Design the threaded piece for the steering gearbox's screws. The gearbox hangs under an aluminium arm by four M5 × 25 screws from below, on a 70 mm circle at 45°, so in two pairs 49.5 mm apart across the arm. It must shift 4 mm along the arm to tension the belt, and the threads have to go with it.

Across the arm's top runs an open groove for each pair, 17 mm wide and 6 deep; the arm is 73.5 wide there. The groove nearer the arm's end breaks out through it, which leaves 15.75 mm of its width and a wall on one side only. The other is shut at its inboard end by the plate that joins the arm to its guide, so its piece can only come out outboard. Under the groove 4 mm of aluminium is left, with 5.5 mm slots for the screws, and the gearbox's flange is 16 thick. A pulley turns 1 mm above the arm's top. Nobody can hold a nut from above once the belt is on, and for a servo change the piece must come out sideways. The screws are loosened at each belt adjustment. Two per gearbox, four gearboxes: 160 a year.

With the pulley only 1 mm above, nothing may stand proud of the groove. A loose nut would fit but turn, so I use a flat bar, 6 mm thick and flush with the arm.

One bar takes both screws of a pair, so it can't turn while they are tightened from below. It is 12 wide in the 17 mm groove, which allows the 4 mm of belt travel and 1 mm of play. In the groove without an outer wall it stands 0.75 mm past the arm's end when the belt travel is used up, and touches nothing there. At 62 long it stays inside the arm's sides. The bar at the arm's end can still be pushed out endwise; the other can't be pushed from its shut end, so it is drawn outboard with a magnet.

The screws reach 25 − 16 − 4 = 5 mm into it. For so short a thread that is loosened again and again, steel is the safer choice, so the plate is S235. It is sawn from bright 12 × 6 flat, which needs no milling, then drilled and tapped M5 in a jig at 49.5 mm, and zinc plated.

The part in CadQuery (millimetres):

```python
"""Nut plate. Takes two of the gearbox's screws, and slides with them in a groove of the arm."""

import math

import cadquery as cq

GEARBOX_PCD = 70
NUT_PLATE = (12, 62, 6)

result = (
    cq.Workplane("XY", origin=(0, 0, -NUT_PLATE[2]))
    .box(*NUT_PLATE, centered=(True, True, False))
    .faces(">Z")
    .workplane()
    .rarray(1, GEARBOX_PCD / math.sqrt(2), 1, 2)
    .hole(5)  # tapped M5
)
```
